Two equal axles per actuator each carry a double gear, so 6,000 are needed a year. The gear is greased sintered steel with a 6 mm bore; from the bottom up it has a 9 mm wide pinion and a 4 mm wide wheel, and it needs about 0.3 mm of end play. The axle stands upright in a blind hole, 5 mm across and 11 mm deep, in an aluminium casting, whose top face is the datum and also carries the gear. It must keep the gear from climbing. Directly above the gear a neighbouring wheel passes 5.6 mm from the axle's centre line. At the motor's short-time peak the pinion's teeth push sideways with 250 N, 4.5 mm above the datum, and the wheel's with 80 N in the same direction, 11 mm above it. Speeds stay below 350 rpm.

One turned piece can be pivot, fixing and retainer at once. I use 303 stainless, which cuts cleanly and needs no plating on the running surface.

The knurled foot is 5.015 mm across and 8 mm long, a press fit in the 5 mm hole; a chamfer starts it, and 3 mm of the hole remain free below. Above it the journal is 5.96 mm, which gives the gear 0.04 mm of running play. The step between the two rests on the casting and sets the height.

The journal is 13.3 mm long for a 13 mm gear, so the end play needs no adjustment. A head, 8 mm across and 1.5 mm thick, holds the gear down and clears the neighbouring wheel by 1.6 mm.

The foot is weakest where it enters the casting. There 250 × 4.5 + 80 × 11 = 2,000 N mm, over 12.3 mm³, give about 165 N/mm², and only at the motor's peak.

CAD program (FreeCAD, mm):

```python
"""Axle. Its knurled foot, drawn without the knurl, is pressed into the casting, whose top face is z = 0."""

import FreeCAD as App
import Part
from FreeCAD import Vector

WHEEL_W = 4
CLUSTER_PINION_W = 9
SHAFT_D = 5
GEAR_BORE = 6
AXLE_PRESS = 0.015
RUN = 0.04
AXLE_FOOT = 8
AXLE_HEAD_D = 8
AXLE_HEAD_T = 1.5
FLOAT = 0.3


def turned(points):
    """The solid of revolution about z of a profile (radius, z)."""
    corners = [Vector(r, 0, z) for r, z in points]
    face = Part.Face(Part.makePolygon(corners + corners[:1]))
    return face.revolve(Vector(0, 0, 0), Vector(0, 0, 1), 360)


AXLE_L = CLUSTER_PINION_W + WHEEL_W + FLOAT

foot, journal, head = (SHAFT_D + AXLE_PRESS) / 2, (GEAR_BORE - RUN) / 2, AXLE_HEAD_D / 2

result = turned([(0, -AXLE_FOOT), (foot - 0.3, -AXLE_FOOT), (foot, 0.6 - AXLE_FOOT), (foot, 0), (journal, 0), (journal, AXLE_L), (head, AXLE_L),
               (head, AXLE_L + AXLE_HEAD_T), (0, AXLE_L + AXLE_HEAD_T)])
Part.show(result)
```
